- Upright wall between the middle and a side bay of a TV cabinet. It supports the top's rails and one end of an adjustable shelf.
- Datum: deck's upper face z = 0; cabinet's front plane y = 0.
- Deck: has a channel 18.2 wide and 6 deep for the partition.
- Above, at z 419: a front rail, y 3 to 110, and a rear stretcher, y 440 to 516, both 19 thick.
- Screws, 4 x 40: two come up through the deck, which is 12 thick under the channel, at y 150 and 440; one comes down through each rail, at y 97 and 478.
- Back panel at y 516. In front, a 6 mm oak lipping with its face at y 72.
- Shelf: stands on 6 mm pins at y 115 and 435, set by the owner between about 125 and 285 above the deck.
- Loads: up to 600 N from a television, shared by the two rails; 75 N from the shelf.
- Cables with plugs 45 mm across, and air, must pass from bay to bay near the deck.
- Heated house, dry to damp.
- 240 a year.

Plywood, 18 thick, fits the channel and stays the same height in dry and damp seasons, so the top stays level. Solid wood would cost more and hardly be seen here. The sheet is routed to 438 x 425, of which 6 stand in the deck.

Strength is no issue: the front rail bears on 32 mm of plywood, and 300 N over 32 x 18 is 0.5 N/mm².

- A slot of 150 x 51 passes the plugs. It starts 37 above the deck and lies toward the back, where the cables are.
- Two rows of six 6 mm holes, 32 apart, give the shelf its heights. They go right through, which is simplest to drill, though they show in the side bay.
- Pilots in the lower edge take screws through the deck, which hold that joint while the glue sets. Pilots in the upper edge take the screws of the two rails.

The part in FreeCAD (millimetres):

```python
"""Partition; z = 0 is its lower edge, 6 below the deck's upper face."""

import FreeCAD as App
import Part
from FreeCAD import Vector

BOARD = 19
PLY = 18
HEIGHT = 730
TOP_T = 25
CASE_H = HEIGHT - TOP_T
RAIL_BACK = 72
DECK_Z = 249
BACK_Y = 516
STRETCHER_W = 76
DADO_D = 6
SIDE_VENT = (150, 51)
VENT_Z = (330, 635)
LIPPING_T = 6
PASSAGE_Y = 400  # a slot low in each partition, for cables and cool air
PARTITION_Z = DECK_Z + PLY - DADO_D
PARTITION_H = CASE_H - BOARD - PARTITION_Z
PIN_D, PIN_Y, PIN_Z, PIN_PITCH, PIN_COUNT = 6, (115, 435), 552, 32, 6  # shelf pins on the 32 mm system
CASE_SCREW = (4, 40)
TOP_SCREW_Y = (84, BACK_Y - STRETCHER_W / 2)
PARTITION_SCREW_Y, RAIL_SCREW_Y = (150, 440), (97, TOP_SCREW_Y[1])


def pilots(places, direction, screw, through):
    """Pilot holes for screws that first pass through a piece of that thickness."""
    d, depth = round(0.7 * screw[0], 1), screw[1] - through + 1
    return [Part.makeCylinder(d / 2, depth, place, direction) for place in places]


partition = Part.makeBox(
    PLY,
    BACK_Y - RAIL_BACK - LIPPING_T,
    PARTITION_H,
    Vector(-PLY / 2, RAIL_BACK + LIPPING_T, 0),
)

length, width = SIDE_VENT
r = width / 2
y1, y2 = PASSAGE_Y - length / 2 + r, PASSAGE_Y + length / 2 - r
z = VENT_Z[0] - PARTITION_Z
outline = [
    Part.LineSegment(Vector(-PLY, y1, z - r), Vector(-PLY, y2, z - r)),
    Part.Arc(Vector(-PLY, y2, z - r), Vector(-PLY, y2 + r, z), Vector(-PLY, y2, z + r)),
    Part.LineSegment(Vector(-PLY, y2, z + r), Vector(-PLY, y1, z + r)),
    Part.Arc(Vector(-PLY, y1, z + r), Vector(-PLY, y1 - r, z), Vector(-PLY, y1, z - r)),
]
passage = Part.Face(Part.Wire([e.toShape() for e in outline])).extrude(Vector(2 * PLY, 0, 0))

heights = [PIN_Z - PARTITION_Z - n * PIN_PITCH for n in range(PIN_COUNT)]
pins = [
    Part.makeCylinder(PIN_D / 2, 2 * PLY, Vector(-PLY, y, z), Vector(1, 0, 0))
    for y in PIN_Y
    for z in heights
]

bottom = [Vector(0, y, 0) for y in PARTITION_SCREW_Y]
top = [Vector(0, y, PARTITION_H) for y in RAIL_SCREW_Y]

result = partition.cut(
    [passage]
    + pins
    + pilots(bottom, Vector(0, 0, 1), CASE_SCREW, PLY - DADO_D)
    + pilots(top, Vector(0, 0, -1), CASE_SCREW, BOARD)
)
Part.show(result)
```
